- Buoyancy for the upper ring of an underwater robot; at least 2.2 litres in one piece on each half ring.
- It lies on the ring's top face. The ring's outer radius is 460 mm, with three ears on each half that reach 497 mm, 60 degrees apart. The ears can be tapped.
- Joint plates on the same face reach out to radius 437 mm.
- Carriages with rollers pass overhead, 27.5 mm above the ring. Nothing may stand up into their way.
- More buoyancy will be glued under its outer part, beyond the ring.
- Sea water, down to 30 m.
- 4 a year.

The carriages settle the height: at 25 mm thick the arc stays 2.5 mm below them. Volume has to come from width and length instead. From radius 442 to 522 mm over 147 degrees it displaces 2.47 litres, and clears the joint plates by 5 mm.

It overhangs the ring by about 60 mm, which gives the extra foam a flat underside to stick to.

Three M6 screws hold it to the ears, at radius 482 mm and 60 degrees apart. They are countersunk, so their heads lie flush under the rollers and press on a cone rather than a narrow ring of foam.

The foam is closed-cell, so it doesn't soak up water. It must also be rigid: at 30 m the sea presses on it with 0.3 MPa, which would squeeze a soft foam and take much of its lift. Rigid PVC foam of 80 kg/m³ withstands over 1 MPa. A router cuts the outline and the countersinks from a flat sheet; no mould is needed.

The model, in build123d:

```python
"""Foam arc."""

import math
from build123d import *

CLEAR = {2.5: 2.9, 3: 3.4, 4: 4.5, 5: 5.5, 6: 6.6, 8: 9}
SINK = 2.24  # countersunk head over thread diameter, ISO 10642
FOAM_SCREW_R = 482
FOAM_SCREWS = (-70, -10, 50)  # from a half's middle
ARC_IN, ARC_OUT, ARC_T, ARC_SPAN, ARC_AT = 442, 522, 25, 147, -10


def polar(r, angle):
    return r * math.cos(math.radians(angle)), r * math.sin(math.radians(angle))


def sector(r0, r1, a0, a1):
    with BuildSketch() as part:
        with BuildLine():
            ThreePointArc(polar(r1, a0), polar(r1, (a0 + a1) / 2), polar(r1, a1))
            Line(polar(r1, a1), polar(r0, a1))
            ThreePointArc(polar(r0, a1), polar(r0, (a0 + a1) / 2), polar(r0, a0))
            Line(polar(r0, a0), polar(r1, a0))
        make_face()
    return part.sketch


FOAM_ARC_HOLES = [polar(FOAM_SCREW_R, a - ARC_AT) for a in FOAM_SCREWS]


def foam_arc_outline():
    return sector(ARC_IN, ARC_OUT, -ARC_SPAN / 2, ARC_SPAN / 2)


with BuildPart() as arc:
    extrude(foam_arc_outline(), ARC_T, dir=(0, 0, 1))
    with Locations(*[(*p, ARC_T) for p in FOAM_ARC_HOLES]):
        CounterSinkHole(CLEAR[6] / 2, SINK * 3, counter_sink_angle=90)

result = arc.part
```
